A flat three-core lead, 4.8 x 1.6 mm, leaves a small servo case through an opening 6.6 mm wide and 2.8 mm high in a 1.3 mm wall. The opening is split at mid-height between two case halves that close on this piece. It must keep dust out, hold the lead against a tug and spare it a sharp bend at the wall. Inside, the lead's solder joints are centred 3.9 mm from the wall; outside, nothing may stand out more than 3.5 mm, because the case swings through a mounting window with the lead on. Grease may reach it, at 0 to 40 °C. The yearly need is 20,000.

Closing the case can do the gripping, so the neck is made larger than its opening: 6.9 x 3.2 mm in 6.6 x 2.8. The lead fills the 4.8 x 1.6 slot, which leaves 0.8 mm of rubber above and below it. Taking 0.4 mm out of that 1.6 mm squeezes it by a quarter, and that seals and holds the lead without glue.

NBR resists the grease. The neck is 1.3 mm long, as thick as the wall. A flange inside, 7.4 x 3.6 and 0.9 mm thick, stops the grommet being pulled out, and it is small enough to strip from a simple mould.

Outside, a boot 8 x 3.4 mm covers the edges of the opening. It runs 3 mm along the lead and tapers by 2 degrees a side, so the lead bends over rubber and not over the wall.

The part in OpenSCAD (millimetres):

```openscad
// Grommet. Along z, from the case's outer face: boot above, neck and inner flange below.

$fn = 96;

WALL = 1.3;
GROMMET_NECK = [6.9, 3.2];
GROMMET_FLANGE = [7.4, 3.6];
GROMMET_FLANGE_T = 0.9;
BOOT = [8, 3.4];
BOOT_L = 3;
BOOT_R = 0.5;
BOOT_TAPER = 2;
CORE_D = 1.6;
eps = 0.01;

module rounded_rect(size, r) {
    offset(r = r)
        square([size[0] - 2 * r, size[1] - 2 * r], center = true);
}

module slot(length, d) {
    hull()
        for (x = [-1, 1])
            translate([x * (length - d) / 2, 0])
                circle(d = d);
}

// Drafted on all sides, with conical corners
module boot() {
    hull()
        for (x = [-1, 1], y = [-1, 1])
            translate([x * (BOOT[0] / 2 - BOOT_R), y * (BOOT[1] / 2 - BOOT_R), 0])
                cylinder(h = BOOT_L, r1 = BOOT_R, r2 = BOOT_R - BOOT_L * tan(BOOT_TAPER));
}

difference() {
    union() {
        boot();

        // Neck, run slightly into the boot and the flange
        translate([0, 0, -WALL - eps])
            linear_extrude(height = WALL + 2 * eps)
                rounded_rect(GROMMET_NECK, 0.3);

        translate([0, 0, -WALL - GROMMET_FLANGE_T])
            linear_extrude(height = GROMMET_FLANGE_T)
                rounded_rect(GROMMET_FLANGE, 0.5);
    }

    // Slot for the cores
    translate([0, 0, -BOOT_L])
        linear_extrude(height = 2 * BOOT_L + eps)
            slot(3 * CORE_D, CORE_D);
}
```
